We need the two outermost live conductors of an 800 A busway, neutral left and L3 right: 6,000 a year, with no handed tools. Air reaches 35 °C, contacts may rise 70 K, and a fault is 30 kA for 1 s.

In the 570 mm housing each is taped and squeezed in a stack, 8.25 mm from its middle, with 1.25 mm of film between its outward face and earth. A binding runs 13 mm beyond the housing.

Joint packs take blades 4 x 58 mm, 22.5 mm out from the same middle, reaching 102 mm beyond the housing and bare for the last 45.

A 250 A tab leads outward from each bar. Its foot, 2.5 x 40 mm with 3.5 mm corners, reaches 10 mm below the top edge, 36 mm from the housing's middle: toward the near end for neutral, far end for L3.

The joint pack sets 4 x 58 mm, so I keep that section throughout. With full round edges it's 229 mm², or 3.5 A/mm². In copper at 0.10 mΩ/m the 774 mm bar loses 800² x 0.0001 x 0.774 = 50 W; aluminium would lose about 80. One second at 30 kA heats it by 131² x 0.0000265 / 0.00345, about 130 K, still to be tested.

Drawn flat bar is bent flatwise, stepping 14.25 mm the same way at both ends. The bends start 14 mm beyond the housing, just past the binding, and end at 45.

The tab's seat is milled 2.5 mm deep in the outward face, so the foot lies flush. On the surface it would stand 2.5 mm proud, where there's only 1.25 mm of film. The seat locates the foot for brazing; both are then tinned together.

With its seat 36 mm off the middle, the neutral's bar turned end for end is L3's.

CAD program (OpenSCAD, mm):

```openscad
// Outer bar. N; turned end for end, L3.
// The origin is the middle of its straight run, 8.25 mm left of the stack's middle; the near end is toward -y.

$fn = 96;

LENGTH = 570;
BAR_T = 4;
BAR_H = 58;
OVERHANG = 102;
BLADE_PITCH = 15;
// the bends' corners, from the housing's end
FAN_FROM = 16;
FAN_TO = 43;
FAN_R = 8;
WRAP_T = 0.5;
JOINT_T = 1;
ROW_Y = 36;
TAB_T = 2.5;
TAB_W = 40;
// a tab's foot lies flush in a seat in its bar's face, which locates it all three ways
TAB_LAP = 10;
SEAT_R = 3.5;
SEAT_PLAY = 0.1;
END_Y = LENGTH / 2;
WRAPPED_T = BAR_T + 2 * WRAP_T;
LEAF_T = JOINT_T - WRAP_T;
STACK_PITCH = WRAPPED_T + LEAF_T;
OUTER_STEP = 1.5 * (STACK_PITCH - BLADE_PITCH); // from the stack to the blade
SEAT_L = TAB_W + 2 * SEAT_PLAY;

// A bar runs straight through the housing, and steps aside to its blade at each end.
function fan_corners(step, reach) =
    let (half = [[0, END_Y + FAN_FROM], [step, END_Y + FAN_TO], [step, END_Y + reach]])
    concat([for (i = [2:-1:0]) [half[i].x, -half[i].y]], half);

function heading(a, b) = atan2(b.y - a.y, b.x - a.x);
function left(h) = [-sin(h), cos(h)];

// Stations [point, heading] around the rounded corner b, between a and c.
function bend(a, b, c, r) =
    let (
        h1 = heading(a, b),
        turn = heading(b, c) - h1,
        side = sign(turn),
        start = b - r * tan(abs(turn) / 2) * [cos(h1), sin(h1)],
        centre = start + side * r * left(h1),
        n = ceil($fn * abs(turn) / 360)
    )
    [for (i = [0:n]) let (h = h1 + turn * i / n) [centre - side * r * left(h), h]];

function fan_path(step, reach) =
    let (p = fan_corners(step, reach), last = len(p) - 1)
    concat(
        [[p[0], heading(p[0], p[1])]],
        [for (i = [1:last - 1]) each bend(p[i - 1], p[i], p[i + 1], FAN_R)],
        [[p[last], heading(p[last - 1], p[last])]]
    );

// Upright slot outline, as [across the bar, height].
function slot(h, t) =
    let (n = $fn / 2)
    [for (end = [0, 1], i = [0:n])
        let (a = 180 * (end + i / n))
        [t / 2 * cos(a), (1 - 2 * end) * (h - t) / 2 + t / 2 * sin(a)]];

// Sweeps a convex section along the stations of a path, skinned with triangles.
module sweep(section, path) {
    n = len(section);
    m = len(path);
    points = [for (s = path, q = section)
        let (p = s[0] + q.x * left(s[1]))
        [p.x, p.y, q.y]];
    sides = [for (s = [0:m - 2], j = [0:n - 1])
        let (
            k = (j + 1) % n,
            a = s * n + j,
            b = (s + 1) * n + j,
            c = (s + 1) * n + k,
            d = s * n + k
        )
        each [[a, b, c], [a, c, d]]];
    first = [for (j = [1:n - 2]) [0, j, j + 1]];
    o = (m - 1) * n;
    last = [for (j = [1:n - 2]) [o, o + j + 1, o + j]];
    polyhedron(points = points, faces = concat(sides, first, last), convexity = 6);
}

module rectangle_rounded(w, h, r) {
    offset(r = r)
        square([w - 2 * r, h - 2 * r], center = true);
}

step = OUTER_STEP;
tab_y = -ROW_Y;
thick = BAR_T;

difference() {
    sweep(slot(BAR_H, thick), fan_path(step, OVERHANG));

    // the tab's seat
    translate([-thick / 2 - TAB_T, tab_y, BAR_H / 2])
        rotate([90, 0, 90])
            linear_extrude(height = 2 * TAB_T)
                rectangle_rounded(SEAT_L, 2 * TAB_LAP, SEAT_R);
}
```
